This piece closes the underside of a robotic mower's nose. It carries two charge contacts and the two front posts of the floating shell. Datum: ground under the rear axle's middle, nose toward −y, mm.

- Tub floor above: z = 110, with pilots for 3.9 mm screws at (±19, −311), (±40, −340), (±76, −251.5).
- Contacts: centred at (±38, −367), vertical, turned 45° to face forward and inward. Their screws sit at (±45.4, −359.6), z = 104.
- Posts: on z = 110 at (±87, −335), spring bore 16.4, screws 24 either side of the centre on a line running outward and 52° forward. Their rubber ears are 3 thick, with 6.5 holes for the screw bosses. 4 N each, plus collisions.
- Inside: a bracket, x ±43, y −290 to −242, down to z = 98, leaving at the back above z = 104.
- Casters swivel at (±130, −273): keep 33 away, and 56 below z = 78.
- Blades turn behind y = −232.

Must not hold water. 40,000 a year.

One moulded tray does all three jobs, in PA6-GF30 for stiffness at the posts.

The main floor lies at z = 78, level with the top of the rollers, and steps down to 64 only inside x = ±60, beyond their swing. The sides are scooped beside the casters. The back wall ends at y = −238, ahead of the blades, and is notched above z = 104 for the bracket.

The front corners are walls at 45°, which back the contacts after about 1.5 mm of give.

The posts stand on side wings. Each has a 16 mm spigot for the spring and two screw bosses, joined by crossed ribs underneath.

The six fixing screws go up through deep wells and clamp 3 mm of plastic against the tub, so short screws do.

Two 17 mm square windows drain the floor. Each of the two sumps has a drain hole, which tapers to 10.0 mm in the front one and 10.2 mm in the rear one. A hole of 3.5 mm would be too small: surface tension holds back about 8 mm of water over it, so that beyond the 3 mm of the floor itself up to 5 mm would stand in the sump, and clippings would block it. Over a 10 mm hole it holds back 2.9 mm at most, less than the floor's thickness, so that the sumps run empty but for a film, and clippings a few millimetres long can wash through.

CAD program (build123d, mm):

```python
"""Belly plate. The stepped tray between the casters; it carries the charge contacts and the front shell posts. Two windows drain its floor, and a hole each of its sumps."""

import math
from build123d import *

WALL = 3.0
DRAFT = 1.0  # degrees
COVE, ROOT = WALL / 2, WALL / 4  # radius of an inside corner between two walls, and at the foot of a rib or boss
SCREW_PILOT, SCREW_CLEAR, SCREW_BOSS = 3.2, 4.3, 8.4  # thread-forming screw 3.9
SMALL_PILOT = 2.3
SMALL_BOSS = 6.4
POSTS, POST_TURNS, POST_EAR = [(87, -335), (112, 82)], (-52, 58), 24
EAR_SPIGOT = (6.4, 2.5)
FLOOR_Z = 110
BELLY = [(28, -355, 2), (50, -377, 2), (57, -372, 3), (57, -351, 1), (69, -351, 3), (69, -309, 3), (99, -309, 3), (85, -288, 35), (85, -259, 35), (101, -238, 3)]
BELLY_Z, BELLY_SCREWS = 78, [(19, -311, 64), (40, -340, 72), (76, -251.5, 78)]  # x, y, and z of the mouth of the screw's well
BELLY_WINDOW, BELLY_COVER = (47, 64, -274, -257), (41, 69, -255, -242)
BELLY_DRAINS = [(0, -324), (0, -266)]  # 10 wide at their narrow end, so that surface tension keeps no water standing in the sumps
CONTACT_AT = (39, -366)
CONTACT_Z = 104
CONTACT_REACH = 9


def whole(half):
    """An outline from its left half."""
    return [*half, *[(-p[0], *p[1:]) for p in reversed(half)]]


def oblong(x0, x1, y0, y1, radius):
    return [(x1, y0, radius), (x1, y1, radius), (x0, y1, radius), (x0, y0, radius)]


def polar(radius, angle, centre=(0, 0)):
    return centre[0] + radius * math.cos(math.radians(angle)), centre[1] + radius * math.sin(math.radians(angle))


def lean(height, draft=DRAFT):
    return abs(height) * math.tan(math.radians(draft))


def outline(corners, z=0.0, inset=0.0, least=0.3):
    """A wire at height z through corners (x, y, radius), set in by inset; no radius falls under least."""
    spots = [Vector(c[0], c[1], z) for c in corners]
    hand = math.copysign(1, sum(a.cross(b).Z for a, b in zip(spots, spots[1:] + spots[:1])))
    arcs = []
    for k, corner in enumerate(corners):
        come, go = (spots[k] - spots[k - 1]).normalized(), (spots[(k + 1) % len(spots)] - spots[k]).normalized()
        turn = math.atan2(come.cross(go).Z, come.dot(go))
        inward = Vector(-come.Y - go.Y, come.X + go.X) * (hand / (1 + come.dot(go)))
        tip = spots[k] + inward * inset
        reach = max(corner[2] - inset * hand * math.copysign(1, turn), least) * abs(math.tan(turn / 2))
        arcs.append((tip - come * reach, come, tip + go * reach) if corner[2] else (tip, None, tip))
    edges = []
    for (start, way, end), following in zip(arcs, arcs[1:] + arcs[:1]):
        edges += [Edge.make_tangent_arc(start, way, end)] if way else []
        edges.append(Edge.make_line(end, following[0]))
    return Wire(edges)


def pad(corners, z0, z1, inset=0.0, draft=DRAFT, least=0.3):
    """An outline drawn from z0 to z1, narrowing by the draft."""
    if not draft:
        return Solid.extrude(Face(outline(corners, z0, inset, least)), (0, 0, z1 - z0))
    return Solid.make_loft([outline(corners, z0, inset, least), outline(corners, z1, inset + lean(z1 - z0, draft), least)], ruled=True)


def lying(edges, *levels):
    """Those of the edges that lie level at one of these heights."""
    return [edge for edge in edges if any(all(abs((edge @ t).Z - z) < 0.01 for t in (0, 0.5, 1)) for z in levels)]


def eased(solid, z, radius):
    """A solid with its edges at height z rounded."""
    return solid.fillet(radius, lying(solid.edges(), z))


def inside_corners(shape):
    """The edges at which two faces meet in a sharp inside corner."""
    sides = {}
    for face in shape.faces():
        for edge in face.edges():
            sides.setdefault(edge, []).append(face)
    turn = lambda edge, a, b: a.normal_at(edge @ 0.5).cross(b.normal_at(edge @ 0.5)).dot(edge % 0.5)
    return [edge for edge, faces in sides.items() if len(faces) == 2 and turn(edge, *faces) < -0.1]


def boss_roots(shape, *levels):
    """The inside corners round the bosses that stand free at these heights."""
    return [edge for edge in lying(inside_corners(shape), *levels) if edge.is_closed]


def turned(profile):
    """A profile (radius, z) or (radius, z, corner radius) revolved about z."""
    return Solid.revolve(Plane.XZ * Face(outline([(*p, 0)[:3] for p in profile])), 360, Axis.Z)


def peg(x, y, z0, z1, d, draft=0.6):
    """A round of diameter d at z0 that narrows by the draft toward z1."""
    return Pos(x, y) * turned([(0, z0), (d / 2, z0), (d / 2 - lean(z1 - z0, draft), z1), (0, z1)])


def rod(x, y, z0, z1, d):
    return Solid.make_cylinder(d / 2, abs(z1 - z0), Plane((x, y, min(z0, z1))))


def rib(a, b, z0, z1, thick=2.0, draft=0.6):
    """A rib from a to b, with its root at z0."""
    across = Vector(a[1] - b[1], b[0] - a[0]).normalized() * (thick / 2)
    return pad([(p[0] + s * across.X, p[1] + s * across.Y, 0) for p, s in ((a, 1), (b, 1), (b, -1), (a, -1))], z0, z1, 0, draft)


def twins(*shapes):
    return [*shapes, *[s.mirror(Plane.YZ) for s in shapes]]


def cut(*shapes):
    add(list(shapes), mode=Mode.SUBTRACT)


def post_ears(k):
    return [polar(POST_EAR, POST_TURNS[k] + turn, POSTS[k]) for turn in (0, 180)]


def post_seat(k):
    """The spigot for a post's spring, the bosses for its screws and the ribs between them, and what is cored out of them. The bosses pass through the rubber ears, so that the screws seat on plastic."""
    solid = [peg(*POSTS[k], FLOOR_Z - 1, z, 16, 2) for z in (FLOOR_Z + 8, FLOOR_Z - 9)] + [peg(*at, FLOOR_Z - 1, z, d) for at in post_ears(k) for z, d in ((FLOOR_Z - 12, SCREW_BOSS), (FLOOR_Z + EAR_SPIGOT[1], EAR_SPIGOT[0]))]
    solid += [rib(*post_ears(k), FLOOR_Z - 1, FLOOR_Z - 8, 1.8), rib(*[polar(15, POST_TURNS[k] + turn, POSTS[k]) for turn in (90, 270)], FLOOR_Z - 1, FLOOR_Z - 7, 1.8)]
    return solid, [peg(*POSTS[k], FLOOR_Z - 10, FLOOR_Z + 5.5, 11.4, 2)] + [peg(*at, FLOOR_Z + 3, FLOOR_Z - 13, SCREW_PILOT + 0.15) for at in post_ears(k)]


CONTACT_PLACES = [Pos(side * CONTACT_AT[0], CONTACT_AT[1], CONTACT_Z) * Rot(0, 0, -45 * side) for side in (1, -1)]
CONTACT_SCREW = (CONTACT_PLACES[0] * Pos(0, CONTACT_REACH)).position

plan, wing = whole(BELLY), [(55.5, -364, 0), (100, -364, 10), (114, -345, 12), (100, -308, 10), (55.5, -308, 0)]
steps = [(oblong(-60, 60, -348.5, -292, 4), 72), (oblong(-32, 32, -351.5, -298, 10), 64), (oblong(-36, 36, -295.5, -245, 5), 68)]
solid, cored = post_seat(0)
with BuildPart() as belly:
    add(pad(plan, FLOOR_Z, BELLY_Z))
    add([pad(corners, BELLY_Z + 1, z, 0, 3) for corners, z in steps])
    fillet(inside_corners(belly.part), COVE)
    add(twins(pad(wing, FLOOR_Z, FLOOR_Z - 12, 0, 2) - eased(pad([(40, -364, 0), *wing[1:4], (40, -308, 0)], FLOOR_Z - WALL, FLOOR_Z - 13, 2.8, -2), FLOOR_Z - WALL, COVE), *solid))
    cut(eased(pad(plan, FLOOR_Z + 1, BELLY_Z + WALL, WALL, least=2), BELLY_Z + WALL, COVE),
        *[eased(pad(corners, BELLY_Z + WALL + 1, z + WALL, WALL - 0.1, 3, least=2), z + WALL, COVE) for corners, z in steps])
    fillet([edge for edge in inside_corners(belly.part) if BELLY_Z + 10 < edge.center().Z < FLOOR_Z - 0.1], ROOT)
    cut(*twins(*cored))
    add(twins(*[peg(x, y, z + 1, FLOOR_Z, 13.6) for x, y, z in BELLY_SCREWS], peg(CONTACT_SCREW.X, CONTACT_SCREW.Y, BELLY_Z + 1, CONTACT_Z, SMALL_BOSS + 0.4)))
    fillet(boss_roots(belly.part, BELLY_Z + WALL, steps[1][1] + WALL), ROOT)
    add(twins(pad(oblong(*BELLY_COVER, 2), BELLY_Z + 1, BELLY_Z - 1, 0, 3)))
    cut(*twins(*[peg(x, y, FLOOR_Z - WALL, z - 1, 8.4, -0.6).fuse(rod(x, y, FLOOR_Z - 4, FLOOR_Z + 1, SCREW_CLEAR)) for x, y, z in BELLY_SCREWS], peg(CONTACT_SCREW.X, CONTACT_SCREW.Y, CONTACT_Z + 1, BELLY_Z + 2, SMALL_PILOT + 0.1),
               CONTACT_PLACES[0] * pad(oblong(-11.5, 11.5, -3, 5, 0), 0, 8, 0, -3)), pad(oblong(-46, 46, -246, -234, 0), CONTACT_Z, FLOOR_Z + 1, 0, -3))
    cut(*twins(pad(oblong(*BELLY_WINDOW, 1), BELLY_Z + WALL + 1, BELLY_Z - 1, 0, 2)), *[peg(*at, BELLY_Z, 60, 10.5, 1) for at in BELLY_DRAINS])

result = belly.part
```
